- Sits between the inner rings of two back-to-back angular-contact bearings, 8 × 16 × 4, contact angle 15°, and sets their preload.
- Shaft journal: Ø8.003. The spacer goes on by hand after the rotor has been balanced.
- Inner rings: faces reach from the bore to Ø10.56.
- Outer spacer: stationary, 4.000 mm long, Ø10.8 bore.
- With equal spacers and no fit the pair has 25 N. The rings' 0.003 mm press fit is estimated to raise that to 60 to 70 N. Wanted: 25 N, mounted and cold.
- 80,000 rpm.
- 1,500 a year.

The press fit is the problem to cancel. About 0.7 of its 0.003 mm reaches the raceways, so they grow by some 0.0021 mm in diameter. At 15° that equals 0.0021 / tan 15° = 0.008 mm of axial squeeze over the pair. In a back-to-back pair a longer inner spacer relieves it, so this one is 4.008 mm long. The first mounted pair must confirm the estimate.

It is turned and ground from 420, then lapped together with its outer spacer to 4.008 mm, because only the difference counts. That leaves the two equal, so the outer spacer is then lapped alone, 0.008 mm shorter; the step is gauged to 0.001 mm.

The bore is 8.01 mm. It slides on, yet can sit only 0.0035 mm off centre. For a ring of about 1 g that is roughly 0.3 N at top speed, so the balance holds.

The outside, 10.4 mm, stays within the inner rings' faces and 0.2 mm clear of the outer spacer.

CAD program (CadQuery, mm):

```python
"""Inner spacer."""

import cadquery as cq

SLIP = 0.02
JOURNAL_D = 8
SPACER_L = 4
INNER_SPACER_D = 10.4
SPACER_STEP = 0.008  # the inner spacer is lapped so much longer than the outer
INNER_SPACER_BORE = JOURNAL_D + SLIP / 2  # centred on the journal, as it goes on after balancing
outside = INNER_SPACER_D
inside = INNER_SPACER_BORE
length = SPACER_L + SPACER_STEP

result = cq.Workplane("XY").circle(outside / 2).circle(inside / 2).extrude(length)
```
